Two roller chains drag scraper blades along the level floor of a chip conveyor, one chain beside each wall. Each chain needs a track here that keeps the blades just off the floor.

From the trough's centre, the wall's inner face is at 112 mm and the rollers run from 97.8 to 105.2. The rollers are 15.9 in diameter. The chain may drift 1.5 mm sideways. Blades 188 mm wide pass between the tracks, with their edges 13 mm below the rollers' centres; they should clear the floor by about 1 mm.

Along the trough, measured from its tail, the flat floor sheet starts at y 70. From y 188 a bar slopes down over the rollers, at first 8 mm above them, to hold the chain down further on. Beyond y 235 it is within 3.4 mm of them, and anything beneath the rollers there would wedge chips. The chain runs both ways.

The pull acts along the track, so only the weight of chain and flights presses on it, about 3 N. Coolant and steel chips cover everything. Make 600 a year, two for each conveyor.

What matters is the height of the track. With the rollers on a bar 6 mm thick, their centres are 6 + 7.9 = 13.9 mm above the floor, and the blades' edges clear it by about 0.9 mm. Standard flat bar of 15 × 6 in S355 gives that height without machining.

The bar lies in the corner of floor and wall and reaches in to 97 mm. The rollers' full width therefore stays on it, or all but 0.7 mm when the chain drifts. The blades' ends, at 94, keep 3 mm from it, or 1.5 with the drift.

It is 160 mm long at its foot. It starts where the floor sheet does, at y 70, and stops at y 230, before the stretch where the chain is held down. Both ends are sawn at 30° over the whole height. Rollers then climb a slope about 10 mm long instead of striking a square end, whichever way the chain runs. The bar is welded to the wall, with a short bead low on each sloped end. A bead along its open foot would stand in the blades' way, and a thick one along its top in that of the chain's link plates, which pass 1.9 mm above it.

CAD program (OpenSCAD, mm):

```openscad
// Level rail. Lies in the corner of floor and wall; both ends are mitred to lead the rollers on.
// X runs across the trough, Y along it, Z up. The origin is the middle of the bar's foot: on the floor, 104.5 from the trough's centre and 150.2 from its tail.

$fn = 96;

WALL = 3;
FLOOR_BEND_Y = 305;
FLOOR_ANGLE = 30;
FLOOR_START = 70;
ROLLER = 15.88;
RAIL_WIDTH = 15;
RAIL = 6;
RAIL_BREAK = 70;
RAIL_BEVEL = 30;
RIDE = ROLLER / 2 + 0.1;
LOW_RUN = WALL + RAIL + RIDE;

// How far a corner of that angle shifts along its legs for each millimetre of offset.
function mitre(angle) = tan(angle / 2);

LOW_BEND = FLOOR_BEND_Y - LOW_RUN * mitre(FLOOR_ANGLE);
LEVEL_RAIL = LOW_BEND - RAIL_BREAK - FLOOR_START;

module trapezoid(width, height, angle) {
    inset = height / tan(angle);
    polygon([
        [-width / 2, 0],
        [width / 2, 0],
        [width / 2 - inset, height],
        [-width / 2 + inset, height]
    ]);
}

rotate([90, 0, 90])
    linear_extrude(height = RAIL_WIDTH, center = true)
        trapezoid(LEVEL_RAIL, RAIL, RAIL_BEVEL);
```
